- Scale plate of a small square pressure gauge, read at arm's length.
- Scale: 0 to 16 bar over 260 degrees, gap at the bottom, readable to half a bar, with a smaller psi scale inside it.
- Pointer: tip 11.4 mm from the centre, sweeping 0.7 mm above the face. Its shaft is 1.95 mm.
- Lens: a pocket 26.4 mm square at the part's height (26.5 mm at its mouth) locates the part, and a step presses its edge down onto four posts at (±11.9, −11.9) and (±11.9, 8).
- While the lens snaps in, the pocket's top and bottom walls spring inward by 0.4 mm in the middle.
- No load beyond that; 0 to 50 °C.
- 100,000 a year.

The pocket gives the size: 26.2 mm square, with 0.1 mm free all round. Straight top and bottom edges would jam the lens as its walls spring in. So both are hollowed by 0.5 mm in the middle, and the dial is located near its corners.

Sixteen bar over 260 degrees is 3.25 degrees for each 0.2 bar. At a radius of 12.2 mm the ticks stand 0.7 mm apart, which is still legible. Every whole bar has a longer, bolder tick, 2 mm by 0.4. The pointer's tip ends among them. Figures are still to be added. The psi ticks, 20 to 220 by tens, sit on a thin arc at 6.5 mm.

I use aluminium sheet, 0.61 mm thick: flat, light and easily painted white. A laser engraves the ticks 0.3 mm deep and cuts outline and hole in the same set-up, so the scale is true to the 3 mm centre hole. Bare aluminium on white is too faint to read at arm's length, so ticks and arc are then filled with black paint, and the face is wiped clean while the paint is wet. The white is baked on beforehand, so that the wiping doesn't lift it.

The part in CadQuery (millimetres):

```python
"""Dial. Its corners locate it in the lens. The hollow edges let the lens's skirt spring in while the barbs pass the case's window."""

import math

import cadquery as cq

DIAL_W = 26.2
DIAL_CORNER = 0.8
DIAL_T = 0.61
DIAL_HOLE = 3
DIAL_HOLLOW, DIAL_HOLLOW_R = 0.5, 140  # in its top and bottom edge, under the lens's wall
SWEEP, BAR_R, PSI_R, TICK_W, BOLD_W, RULE_W, TICK_DEPTH = 260, 12.2, 6.5, 0.25, 0.4, 0.15, 0.3


def dial_angle(bar):
    return 90 + SWEEP / 2 - SWEEP * bar / 16


PSI_ARC = dial_angle(20 / 14.5) + 2, dial_angle(220 / 14.5) - 2


def ticks():
    """(angle, outer radius, length, width): 0 to 16 bar by 0.2, and 20 to 220 psi by 10."""
    return ([(dial_angle(k / 5), BAR_R, *((1.2, TICK_W) if k % 5 else (2, BOLD_W))) for k in range(81)]
            + [(dial_angle(psi / 14.5), PSI_R, 0.6 if psi % 20 else 1, TICK_W) for psi in range(20, 221, 10)])


def polar(r, angle):
    return r * math.cos(math.radians(angle)), r * math.sin(math.radians(angle))


hollow_y = DIAL_W / 2 - DIAL_HOLLOW + DIAL_HOLLOW_R
dial = (
    cq.Workplane("XY")
    .rect(DIAL_W, DIAL_W)
    .extrude(DIAL_T)
    .edges("|Z")
    .fillet(DIAL_CORNER)
    .faces(">Z")
    .workplane(origin=(0, 0, DIAL_T))
    .hole(DIAL_HOLE)
    .pushPoints([(0, hollow_y), (0, -hollow_y)])
    .circle(DIAL_HOLLOW_R)
    .cutThruAll()
)

# The psi scale's rule, with round ends
outer_r, inner_r = PSI_R + RULE_W / 2, PSI_R - RULE_W / 2
rule = (
    cq.Workplane("XY", origin=(0, 0, DIAL_T))
    .moveTo(*polar(outer_r, PSI_ARC[1]))
    .threePointArc(polar(outer_r, sum(PSI_ARC) / 2), polar(outer_r, PSI_ARC[0]))
    .tangentArcPoint(polar(inner_r, PSI_ARC[0]), relative=False)
    .tangentArcPoint(polar(inner_r, PSI_ARC[1]), relative=False)
    .tangentArcPoint(polar(outer_r, PSI_ARC[1]), relative=False)
    .close()
    .extrude(-TICK_DEPTH)
)

# Ticks and rule are engraved through the white paint, then filled with black
tick_cuts = cq.Compound.makeCompound([
    cq.Solid.makeBox(length, w, TICK_DEPTH, cq.Vector(r - length, -w / 2, DIAL_T - TICK_DEPTH))
    .rotate(cq.Vector(0, 0, 0), cq.Vector(0, 0, 1), angle)
    for angle, r, length, w in ticks()
])

result = dial.cut(rule).cut(cq.Workplane(obj=tick_cuts))
```
